Belts run along both flat sides of a welding robot's forearm and must be enclosed. Each side takes the same cover. The datum is the flat face, with x = 0 on the wrist's bend axis.

- The face is 110 mm wide, rounded at 55 mm radius about x = 0. A thicker neck rises above it from about x = 380.
- M4 threads, 9 mm deep: at x = 105, 230 and 355 with y = ±49.5, and at (−24.75, ±42.9).
- Pulleys and belts rise 18.5 mm above the face, between x = −27 and 293.
- Round x = 0 lies a flange 86 mm across; with its screws it rises 10 mm.
- Hot spatter, dust and knocks against workpieces.
- A fitter removes the cover to change a belt.
- 1,200 a year.

Knocks and hot spatter call for metal, and the closed, rounded box with screw bosses inside is a simple sand casting. At 1,200 a year a pattern pays and a die does not. The alloy is A356, used as cast.

The cover is about 430 × 110 mm and ends 5 mm before the neck. It stands 24 mm high with a 3.5 mm roof, which leaves 2 mm over the pulleys. The side walls are 3.6 mm and drafted. The bosses inside are drafted too, from 12.1 mm across at the roof to 11 mm at the rim. Bosses of 11.2 mm at the roof and 12.3 mm at the rim would tear the sand when the pattern is drawn.

Eight bosses carry the M4 screws straight down to the face, so tightening them cannot bend the roof. In seats sunk only 6 mm, the 4 mm heads would end 2 mm under the roof but only 0.3 mm under its rounded edge. A sand casting varies by more than that, so some heads would stand within reach of workpieces. The seats are therefore sunk 7 mm, which puts the heads about 0.9 mm under the edge; 25 mm screws then enter the 9 mm threads by 8 mm. The two front bosses would come within 1 mm of the 86 mm flange as cast. They are therefore milled back to a 90 mm circle, 12 mm deep, for 2 mm all round. The open rim is milled flat to seat on the arm.

The part in FreeCAD (millimetres):

```python
"""Side cover."""

import math
import FreeCAD as App
import Part
from FreeCAD import Vector

DRAFT = math.tan(math.radians(1.5))
STOCK = 3  # the most that a cutter meets on a cast face; this cover's rim is cast with 2
CLEAR = {4: 4.5}
HEAD = {4: 7}
FORE_R = 55
NECK_X = 376
SIDE_H, SIDE_WALL, SIDE_BOLT_R = 24, 3.5, 49.5
SIDE_RELIEF_R, SIDE_RELIEF_H = 45, 12  # the front bosses are milled clear of the 86 mm flange round x = 0 and its screws
SIDE_SCREWS = [(x, s * SIDE_BOLT_R) for x in (105, 230, 355) for s in (1, -1)] + [(-SIDE_BOLT_R / 2, s * SIDE_BOLT_R * math.sin(math.pi / 3)) for s in (1, -1)]


def tangents(circles, grow=0):
    """For each circle (x, y, r) of an anticlockwise outline: where the outline meets it, its middle, and where it leaves."""
    circles = [(x, y, r + grow) for x, y, r in circles]
    normals = [math.atan2(b[1] - a[1], b[0] - a[0]) - math.acos((a[2] - b[2]) / math.dist(a[:2], b[:2])) for a, b in zip(circles, circles[1:] + circles[:1])]
    arcs = []
    for (x, y, r), before, after in zip(circles, normals[-1:] + normals, normals):
        turn = (after - before) % math.tau
        arcs.append([(x + r * math.cos(a), y + r * math.sin(a)) for a in (before, before + turn / 2, after)])
    return arcs


def outline(circles, grow=0, z=0):
    """The arcs and tangents round those circles, at height z."""
    arcs = [[Vector(x, y, z) for x, y in arc] for arc in tangents(circles, grow)]
    edges = []
    for arc, onward in zip(arcs, arcs[1:] + arcs[:1]):
        edges += [Part.Arc(*arc).toShape(), Part.LineSegment(arc[2], onward[0]).toShape()]
    return Part.Wire(edges)


def slab(circles, z0, z1, edge, grow=0):
    """The outline from z0 to z1, drafted away from z0, with its far edges rounded."""
    solid = Part.makeLoft([outline(circles, grow + DRAFT * (z1 - z0), z0), outline(circles, grow, z1)], True, True)
    rims = [e for e in solid.Edges if all(abs(v.Z - z1) < 1e-4 for v in e.Vertexes)]
    return solid.makeFillet(edge, rims)


SIDE_OUTLINE = [(0, 0, FORE_R), (NECK_X - 9, -FORE_R + 8, 8), (NECK_X - 9, FORE_R - 8, 8)]

skin = slab(SIDE_OUTLINE, -2, SIDE_H, edge=6, grow=-0.5)

# narrowest at the rim, so that the pattern leaves the sand
boss_h = SIDE_H + 4
bosses = [Part.makeCone(5.4, 5.4 + DRAFT * boss_h, boss_h, Vector(x, y, -4)) for x, y in SIDE_SCREWS]
room = slab(SIDE_OUTLINE, -3, SIDE_H - SIDE_WALL, edge=2.5, grow=-SIDE_WALL - 0.5).cut(bosses)

# the rim's face, and the relief in the front bosses
length, width = NECK_X + FORE_R + 24, 2 * FORE_R + 24
face = Part.makeBox(length, width, STOCK + 1, Vector((NECK_X - FORE_R - length) / 2, -width / 2, -STOCK - 1))
relief = Part.makeCylinder(SIDE_RELIEF_R, SIDE_RELIEF_H + 1, Vector(0, 0, -1))

# the heads stay under the roof's rounded edge
counterbores = [Part.makeCylinder((HEAD[4] + 1) / 2, 7 + 1, Vector(x, y, SIDE_H - 7)) for x, y in SIDE_SCREWS]
holes = [Part.makeCylinder(CLEAR[4] / 2, SIDE_H + 2, Vector(x, y, -1)) for x, y in SIDE_SCREWS]

result = skin.cut(room).cut(face).cut(relief).cut(counterbores).cut(holes)
Part.show(result)
```
